This is the visible waist of a humanoid reception robot, a hollow cover between skirt and chest; 24 a year. Heights are from the deck it stands on, other positions from the robot's centre line. The deck has M4 nuts at 125 mm to each side, 22 mm ahead and behind. Frame posts inside fill 180 × 160 mm, and the cover is lowered over them. The skirt's opening round its foot is 304 × 196 mm. At 230 mm the chest has two M4 threads, 58 mm to each side and 107 mm ahead, for screws with captive 12 mm washers; the back cover needs two M4 threads 74 mm to each side and 96 mm behind. Two switches for 22.3 mm holes sit in the back at 110 mm, 26 mm to each side. Radar boards, with holes 29 mm apart, look out ahead and behind at 65 mm, 6 mm inside the wall, with no metal in front. A hand may push the chest with 50 N.

The radars rule out a metal cover, and 24 a year rules out a mould for a shape with lugs, ears and posts inside. So it is sintered in PA12 with a 3 mm wall, then sanded and painted with a metal-free paint.

The eight-sided body is 296 × 192 at the foot, which fits the skirt's opening and clears the posts. It narrows to 284, then widens again, and its front comes 11 mm forward to meet the chest.

Four lugs, 5 thick, take the deck screws. At the top, two front ears have 6.5 mm holes, so the M4 chest screws can float by 1.25 mm and take up the shells' scatter. With 25 N on each, an ear 16 wide and 3 thick sees 25 × 10 / 24 = 10 MPa. The two rear ears are 10 thick, to hold threaded inserts. Short 6 mm posts on the inside set each radar board 6 mm from the wall.

CAD program (FreeCAD, mm):

```python
"""Waist. Heights are from the floor, with the deck at z = 660; the front faces -y."""

import math
import FreeCAD as App
import Part
from FreeCAD import Vector

UP = Vector(0, 0, 1)
FRONT = Vector(0, -1, 0)
BACK = Vector(0, 1, 0)
SIDES = (1, -1)  # left, right


def grid(across, along, x=0, y=0):
    return [(x + i * across / 2, y + j * along / 2) for i in SIDES for j in SIDES]


CLEAR = {2.5: 2.7, 3: 3.4, 4: 4.5, 5: 5.5, 6: 6.6}
INSERT_LONG = {3: 4, 4: 6}
PAD_T = 10
WALL = 3
WAIST_Z, WAIST_TOP, WAIST_DEEP, WAIST_FLAT, WAIST_SIDE, WAIST_R = 660, 880, 96, 92, 43, 22
WAIST_ROWS = [(WAIST_Z, 148, 0, 0), (700, 147, 0, 0), (740, 144, 0, 0), (780, 142, 0, 0), (805, 142, 0, 0), (825, 143, 2, 1), (840, 146, 5, 2), (852, 149, 9, 4), (864, 149, 13, 7), (874, 149, 17, 11)]
WAIST_FRONT_Y = -WAIST_DEEP - WAIST_ROWS[-1][3]
SWITCH_X, SWITCH_Z, SWITCH_HOLE = 26, 770, 22.3  # brake release and main switch, side by side in the small of the back
RADAR_PITCH = 29
RADAR_Z = 725
RADAR_OFF = 6
WAIST_LUGS, LUG_T = grid(250, 44), 5
EAR_Z, EAR_W, EAR_FRONT_X, EAR_BACK_X = 890, 16, 58, 74
FLOAT_HOLE = 6.5
RADARS = [(WALL + RADAR_OFF - WAIST_DEEP, FRONT), (WAIST_DEEP - WALL - RADAR_OFF, BACK)]
RADAR_SCREWS = [side * RADAR_PITCH / 2 for side in SIDES]


def rod(at, way, d, long):
    return Part.makeCylinder(d / 2, long, Vector(*at), way)


def block(x, y, z):
    corner = Vector(min(x), min(y), min(z))
    return Part.makeBox(abs(x[1] - x[0]), abs(y[1] - y[0]), abs(z[1] - z[0]), corner)


def insert_seat(at, way, size):
    long = INSERT_LONG[size]
    return [rod(at, way, size + 1, long), rod(at, way, CLEAR[size], long + 3)]


def mirrored(half):
    return [*half, *[(-x, y) for x, y in half[::-1]]]


def waist_outline(z, half, wider, forward, grow=0):
    corners = [Vector(x, y, z) for x, y in mirrored([(WAIST_FLAT + wider, -WAIST_DEEP - forward), (half, -WAIST_SIDE), (half, WAIST_SIDE), (WAIST_FLAT, WAIST_DEEP)])]
    normals = []
    for a, b in zip(corners, corners[1:] + corners[:1]):
        along = b - a
        normals.append(Vector(along.y, -along.x, 0).normalize())
    # the corner arcs keep their centres when the outline grows
    r = WAIST_R + grow
    arcs = []
    for i, corner in enumerate(corners):
        before, after = normals[i - 1], normals[i]
        middle = before + after
        centre = corner - middle * (WAIST_R / (1 + before.dot(after)))
        middle.normalize()
        arcs.append((centre + before * r, centre + middle * r, centre + after * r))
    edges = []
    for arc, following in zip(arcs, arcs[1:] + arcs[:1]):
        edges.append(Part.Arc(*arc).toShape())
        edges.append(Part.LineSegment(arc[2], following[0]).toShape())
    return Part.Wire(edges)


def waist_body(wall=0, top=WAIST_TOP):
    rows = [*WAIST_ROWS, (top, *WAIST_ROWS[-1][1:])]
    return Part.makeLoft([waist_outline(*row, -wall) for row in rows], True, True)


waist = waist_body().cut(waist_body(WALL))
solids = []
bores = []
for x, y in WAIST_LUGS:
    solids.append(block((x - math.copysign(8, x), math.copysign(WAIST_ROWS[0][1] - 1, x)), (y - 8, y + 8), (WAIST_Z, WAIST_Z + LUG_T)))
    bores.append(rod((x, y, WAIST_Z), UP, CLEAR[4], LUG_T))
for side in SIDES:
    x = side * EAR_FRONT_X
    solids.append(block((x - EAR_W / 2, x + EAR_W / 2), (WAIST_FRONT_Y, WAIST_FRONT_Y + WALL), (WAIST_TOP, EAR_Z + EAR_W / 2)))
    bores.append(rod((x, WAIST_FRONT_Y, EAR_Z), BACK, FLOAT_HOLE, WALL))
    x = side * EAR_BACK_X
    solids.append(block((x - EAR_W / 2, x + EAR_W / 2), (WAIST_DEEP - PAD_T, WAIST_DEEP), (WAIST_TOP - WALL, EAR_Z + EAR_W / 2)))
    bores += insert_seat((x, WAIST_DEEP, EAR_Z), FRONT, 4)
    bores.append(rod((side * SWITCH_X, WAIST_DEEP, SWITCH_Z), FRONT, SWITCH_HOLE, WALL))
for y, way in RADARS:
    for x in RADAR_SCREWS:
        solids.append(rod((x, y, RADAR_Z), way, 6, RADAR_OFF + 1))
        bores.append(rod((x, y, RADAR_Z), way, 1.7, RADAR_OFF))

result = waist.multiFuse(solids).cut(bores).removeSplitter()
Part.show(result)
```
